- Upright that carries the rear of an instrument shelf on a mobile robot.
- Datum: its lower end, which stands on the flat top of a lengthwise rail. The rail is 30 mm wide slotted aluminium, with 8 mm slots for M6 nuts.
- At 450 mm above that lies the flat underside of a second 30 mm rail, parallel to the first. A 30 mm cross member meets this rail from the inner side, its underside also at 450. The shelf lies on the cross member, clear of the rail, and a corner bracket under the member's end joins it to the post's inner face.
- Load: up to 130 N down, and 40 N level at the top when the robot stops hard.
- The users add and move instruments often, without drilling.
- Greenhouse air, 5 to 45 °C. Needed: 20 a year.

Moving instruments without drilling asks for slots along the whole height, and the rails already use 30 mm profile with 8 mm slots. The post is the same 30 x 30 section in 6063-T6, so the same brackets and nuts fit on all four faces and its sides lie flush with the rails.

The work is one square saw cut at each end, to 450 mm. The ends bear flat on the rail below and under the rail above. But the shelf lies on the cross member alone, so its weight does hang on bracket friction, at the one M6 screw that clamps the cross member's bracket to the post. Tightened to 5 N m, that screw clamps with about 4.2 kN and, at a friction of 0.15, grips about 620 N, against the 130 N. With about 367 mm² of metal, 130 N gives 0.4 MPa. The level 40 N makes at most 18 N m at the foot, which the bracket there must hold.

Bare aluminium doesn't rust in damp air. The ends need no machining.

The model, in FreeCAD:

```python
"""Rear post."""

import FreeCAD as App
import Part
from FreeCAD import Vector

UP = Vector(0, 0, 1)
DECK_Z = 340
SECTION = 30
SLOT = 8.2
LIP = 2.2
SLOT_ROOM = 16.5
SLOT_DEPTH = 9
CORE_D = 6.8
HALF = SECTION / 2
RAIL_TOP = DECK_Z + SECTION
SHELF_Z = 850
REAR_POST_L = SHELF_Z - SECTION - RAIL_TOP


def profile_bar(length):
    room, floor = SLOT_ROOM / 2, HALF - SLOT_DEPTH
    flank = [(HALF + 1, SLOT / 2), (HALF - LIP, SLOT / 2), (HALF - LIP, room), (floor + 4, room), (floor, room - 4)]
    outline = flank + [(x, -y) for x, y in flank[::-1]]
    points = [Vector(x, y, 0) for x, y in outline]
    slot = Part.Face(Part.makePolygon(points + points[:1])).extrude(UP * length)

    bar = Part.makeBox(SECTION, SECTION, length, Vector(-HALF, -HALF, 0))
    corners = [e for e in bar.Edges if abs(e.BoundBox.ZLength - length) < 0.01]
    bar = bar.makeFillet(2, corners)

    cuts = [slot.rotated(Vector(0, 0, 0), UP, angle) for angle in (0, 90, 180, 270)]
    cuts.append(Part.makeCylinder(CORE_D / 2, length))
    for x in (-23.2 / 2, 23.2 / 2):
        for y in (-23.2 / 2, 23.2 / 2):
            cuts.append(Part.makeCylinder(1.7, length, Vector(x, y, 0)))
    return bar.cut(cuts)


length = REAR_POST_L

result = profile_bar(length)
Part.show(result)
```
